An oil-filled transformer is drained through a valve that hangs on a hollow connector in the tank's side. Design the connector. Distances run from its sealing face, positive toward the valve.
- Tank side: a boss with a through thread M24 × 1.5, 14 mm long, its face at -2. A flat fibre ring, bore 24.2, outside 29, 2 thick, fills the gap and must be centred.
- Valve side: a brass body with a side hole 18.1 across and 4.5 deep, continuing at 15. The hole lies in a flat 16 mm from the valve's axis. The joint is permanent and oil-tight.
- The valve lies square to the connector. A 42 mm flange on its axis starts 11.5 mm from the connector's axis and must stay clear.
- Clear passage: 15 mm.
- It is screwed in with 30 N m, applied through the valve.
- Oil to 105 °C at 35 kPa; outdoors.
- 600 a year.

The connector has to seal on a flat ring, pass 15 mm of bore and carry 30 N m from the valve into the thread. I turn it from free-cutting brass, which silver-brazes readily to the brass valve.

A 29 mm collar, 3 mm thick, covers the ring. Below it a plain 24 mm land, 1.5 mm long, centres the ring before the thread begins. The thread ends at -14, 2 mm short of the boss's inner end.

On the valve side an 18 mm spigot, 4 mm long, enters the 18.1 mm hole with a brazing gap of 0.05 mm all round. The 21 mm neck stops against the flat. The neck's length puts the valve's axis 10 + 16 = 26 mm from the sealing face, so the 42 mm flange passes the collar with 26 - 21 - 3 = 2 mm to spare.

The spigot is the weakest section: 30 N m gives 51 MPa of shear in its 1.5 mm wall.

The model, in OpenSCAD:

```openscad
// Drain inlet. Brazed in the valve's side, it screws into the boss with 30 Nm;
// the sealing face lies on z = 0, and a land under it centres the fibre ring.

$fn = 96;

DRAIN_THREAD = 24;
DRAIN_THREAD_L = 14;
DRAIN_RING_D = 29;
INLET_L = 10;
INLET_COLLAR_L = 3;
INLET_LAND_L = 1.5;
INLET_NECK_D = 21;
INLET_SPIGOT_D = 18;
INLET_SPIGOT_L = 4;
DRAIN_BORE = 15;
EDGE = 0.5;
LEAD_IN = 1.1;  // for the fine pitch, 1.5
UNDERCUT_W = 3;
STUD_UNDERCUT = 2.3;

tip = INLET_L + INLET_SPIGOT_L;
neck = -INLET_LAND_L - UNDERCUT_W;

rotate_extrude()
    polygon([
        [DRAIN_BORE / 2, -DRAIN_THREAD_L],

        // A fine outside thread, undercut at its shoulder and led in at its tip
        [DRAIN_THREAD / 2 - LEAD_IN, -DRAIN_THREAD_L],
        [DRAIN_THREAD / 2, -DRAIN_THREAD_L + LEAD_IN],
        [DRAIN_THREAD / 2, neck],
        [(DRAIN_THREAD - STUD_UNDERCUT) / 2, neck],
        [(DRAIN_THREAD - STUD_UNDERCUT) / 2, -INLET_LAND_L],

        // Land
        [DRAIN_THREAD / 2, -INLET_LAND_L],
        [DRAIN_THREAD / 2, 0],

        // Collar
        [DRAIN_RING_D / 2, 0],
        [DRAIN_RING_D / 2, INLET_COLLAR_L - EDGE],
        [DRAIN_RING_D / 2 - EDGE, INLET_COLLAR_L],

        // Neck
        [INLET_NECK_D / 2, INLET_COLLAR_L],
        [INLET_NECK_D / 2, INLET_L],

        // Spigot
        [INLET_SPIGOT_D / 2, INLET_L],
        [INLET_SPIGOT_D / 2, tip - EDGE],
        [INLET_SPIGOT_D / 2 - EDGE, tip],

        [DRAIN_BORE / 2, tip]
    ]);
```
